- Protects the cables that rise through the turning base joint of a welding robot. They twist and slide as the joint turns ±170°.
- Sits in a fixed steel sleeve with a 44 mm bore. Heights are from the upper face of the sleeve's bottom flange: the sleeve runs from −5 to 150 mm.
- A turning casting surrounds the sleeve's top with a 58 mm bore, up to a face at 166 mm. The liner goes in from above through this bore and must not touch it.
- The bundle holds a 13.5 mm welding lead, a 6 mm gas hose and the motor and encoder cables. It needs at least 36 mm clear.
- No cable may meet a steel edge at either end.
- Dry, some dust. 300 a year.

Cables rub here at every turn, so I want a slippery, insulating plastic: acetal, turned from rod. A 2 mm wall leaves a 40 mm bore.

The wear is at the top, where the bundle swings out. There the liner stands 8 mm above the sleeve and its bore flares from 40 to 50 mm. The 54 mm head rests on the sleeve's end and clears the turning 58 mm bore by 2 mm all round. At the bottom the liner reaches 2 mm past the sleeve, with a chamfered mouth, so the steel edge is covered.

A press fit over the full length would be hard to drive in and would squeeze the bore. Only the top 20 mm is oversize, at 44.08 mm. The rest is 43.7 mm and slides. A thin tube this long bends under the tool, so the outside is turned against a tailstock and the bore is cut afterwards in long jaws.

The part in CadQuery (millimetres):

```python
"""J1 liner. Lines the cable sleeve; the cables slide round its flared mouth as J1 turns."""

import cadquery as cq

SLEEVE_BORE = 44
SLEEVE_L = 150
J1_LINER_BORE, J1_LINER_MOUTH, J1_LINER_LIP, J1_LINER_TAIL = 40, 54, 8, 7

inner, outer, mouth, top = J1_LINER_BORE / 2, SLEEVE_BORE / 2, J1_LINER_MOUTH / 2, SLEEVE_L + J1_LINER_LIP
liner = (
    cq.Workplane("XZ")
    .polyline([(inner + 1, -J1_LINER_TAIL), (outer - 0.15, -J1_LINER_TAIL), (outer - 0.15, SLEEVE_L - 22), (outer + 0.04, SLEEVE_L - 20), (outer + 0.04, SLEEVE_L), (mouth, SLEEVE_L),
               (mouth, top), (mouth - 2, top), (inner + 2.5, top - 1.5), (inner + 0.7, top - 4.5), (inner, SLEEVE_L), (inner, 2 - J1_LINER_TAIL)])
    .close()
    .revolve(360, (0, 0, 0), (0, 1, 0))
)

result = liner
```
